Three LR44 cells lie in the back of a toy robot's round head. The cover must keep children out.

In mm from the head's centre (x along the row, y to the back):
- Head: sphere of 27 radius. The cover's seat is 21.8 x 14.4, centred at x 0, z -8, its ledge a sphere of 25.8.
- An ear of the seat, 7.1 wide, ends in a half circle about x 14.4. There a round pit, 6.8 across with its floor at y 17.2, leads to an M2 thread, which runs from y 14.6 down to 11.6.
- Screw: M2 x 6, pan head 3.8, with 2.5 of thread on a 1.4 neck. It must stay in the cover.
- From x -10.9 to -6.9 the head has an opening 8.4 high. Beyond x -10.9 is a room, 1.6 deep and 8.6 high at its top, whose roof is a cylinder of 22.6 radius about the x axis.
- Cells: 11.6 across, centred at y 14.5, 16.2 long in all, from x -6.8 to 9.4; they must not rise.
- Pull: 90 N outward.
- 100,000 a year.

ABS matches the head's surface and can be injection moulded with the hook in one piece. The skin follows the head's sphere, 1.1 thick, with 0.25 of gap round its edge.

One end is a hook 8 wide, so a single screw is enough. Its toe reaches 1.4 under the head and is 1.4 thick. With the whole pull on it, the toe sees about 90 x 0.95 / 2.6 = 33 N/mm² and its 2 thick upright up to 38, close to ABS's yield, so it is to be tested. The toe follows the roof's cylinder, so a pull doesn't cam it out.

At the other end a 6 mm boss stands on the pit's floor, with a floor of its own of 1.2 under the screw head. Its hole is 1.7: the thread is driven through once, and then the neck is free but the thread can't fall out.

A rib, 1.1 wide, runs along the cells with 0.2 of gap. It keeps them down and braces the hook.

The model, in build123d:

```python
"""Cell door."""

import math
from functools import cache
from build123d import *

mould_draft = 1
play = 0.1  # a side, between hard pieces that locate each other
screw_head_d = 3.8
head_r = 27
cell_d, cell_h, cell_count = 11.6, 5.4, 3  # IEC LR44
cell_y, cell_z = 14.5, -8
contact_t = 0.3
contact_h = 7
spring_fitted = 2.6
well_l = cell_count * cell_h + spring_fitted + 2 * contact_t
well_w = 12
well_floor = cell_y - cell_d / 2 - play
door_t, door_ledge, door_gap = 1.2, 1.2, 0.25
door_screw_x, door_cup_d, door_cup_y = 14.4, 6.7, 17.2
hook_w, hook_t, hook_l, toe_t, hook_land_r = 8, 2, 1.4, 1.4, 22.6
door_hole_d = 1.7


def tan(angle):
    return math.tan(math.radians(angle))


ramp_foot = well_floor + contact_h + 0.3
door_l, door_w = well_l + 2 * door_ledge, well_w + 2 * door_ledge


def front_plane(y=0.0):
    """Sketch plane across Y with X to the right and Z up; it looks toward -Y."""
    return Plane.XZ.offset(-y)


def pin(start, way, d, length, taper=mould_draft):
    """A round pin or hole, d across at start, that narrows on its way."""
    return Solid.make_cone(d / 2, d / 2 - length * tan(taper), length, Plane(start, z_dir=way))


def pin_y(at, d, y0, y1, taper=mould_draft):
    return pin((at[0], y0, at[1]), (0, y1 - y0, 0), d, abs(y1 - y0), taper)


def bar(plane, w, h, length, taper=mould_draft, r=0.0):
    """A rib, pad or pocket, w by h on the plane, that narrows on its way; a negative length runs behind the plane."""
    with BuildPart() as part:
        for along, less in ((0, 0), (length, abs(length) * tan(taper))):
            with BuildSketch(plane.offset(along)):
                RectangleRounded(w - 2 * less, h - 2 * less, r - less) if r else Rectangle(w - 2 * less, h - 2 * less)
        loft(ruled=True)
    return part.part


def bar_y(at, w, h, y0, y1, taper=mould_draft, r=0.0):
    return bar(Plane((at[0], y0, at[1]), x_dir=(1, 0, 0), z_dir=(0, -1, 0)), w, h, y0 - y1, taper, r)


def globe(r):
    """A ball with its poles on X and its seam at the bottom."""
    return Solid.make_sphere(r, Plane((0, 0, 0), x_dir=(0, 0, -1), z_dir=(1, 0, 0)))


def door_prism(grow):
    """The cell door's outline with the ear for its screw, run along Y."""
    with BuildPart() as part:
        with BuildSketch(front_plane(10)):
            with Locations((0, cell_z)):
                RectangleRounded(door_l + 2 * grow, door_w + 2 * grow, 2 + grow)
            with Locations((door_screw_x - 4, cell_z)):
                SlotCenterToCenter(8, door_cup_d + 0.4 + 2 * grow)
        extrude(amount=-20)
    return part.part


def roller(r):
    """A cylinder about the x axis, through the head's centre. The door's hook and its land follow it, so that no load cams the hook out."""
    return Solid.make_cylinder(r, 2 * head_r, Plane((-head_r, 0, 0), x_dir=(0, -1, 0), z_dir=(1, 0, 0)))


@cache
def make_cell_door():
    screw_at, edge = (door_screw_x, cell_z), door_gap - door_l / 2
    toe_top = hook_land_r - play
    with BuildPart() as door:
        add(door_prism(-door_gap))
        add(globe(head_r - door_t + 0.08), mode=Mode.SUBTRACT)
        add(pin_y(screw_at, door_cup_d - 0.7, door_cup_y, head_r, -mould_draft))
        # This rib holds the cells down, and braces the hook
        add(bar_y((-0.5, cell_z), cell_count * cell_h + 1, 1.1, cell_y + cell_d / 2 + 2 * play, head_r, -mould_draft))
        add(globe(head_r), mode=Mode.INTERSECT)
        with BuildPart():  # hook
            add(bar_y((edge + hook_t / 2, cell_z), hook_t, hook_w, ramp_foot, head_r, 0) & globe(head_r - door_t / 2))
            add(bar_y((edge, cell_z), 2 * (hook_l + door_gap), hook_w, ramp_foot, head_r, 0) & roller(toe_top))
            add(roller(toe_top - toe_t), mode=Mode.SUBTRACT)
        add(pin_y(screw_at, screw_head_d + 0.3, door_cup_y + door_t, head_r, -mould_draft), mode=Mode.SUBTRACT)
        add(pin_y(screw_at, door_hole_d, door_cup_y - 1, head_r, 0.01), mode=Mode.SUBTRACT)
    return door.part


result = make_cell_door()
```
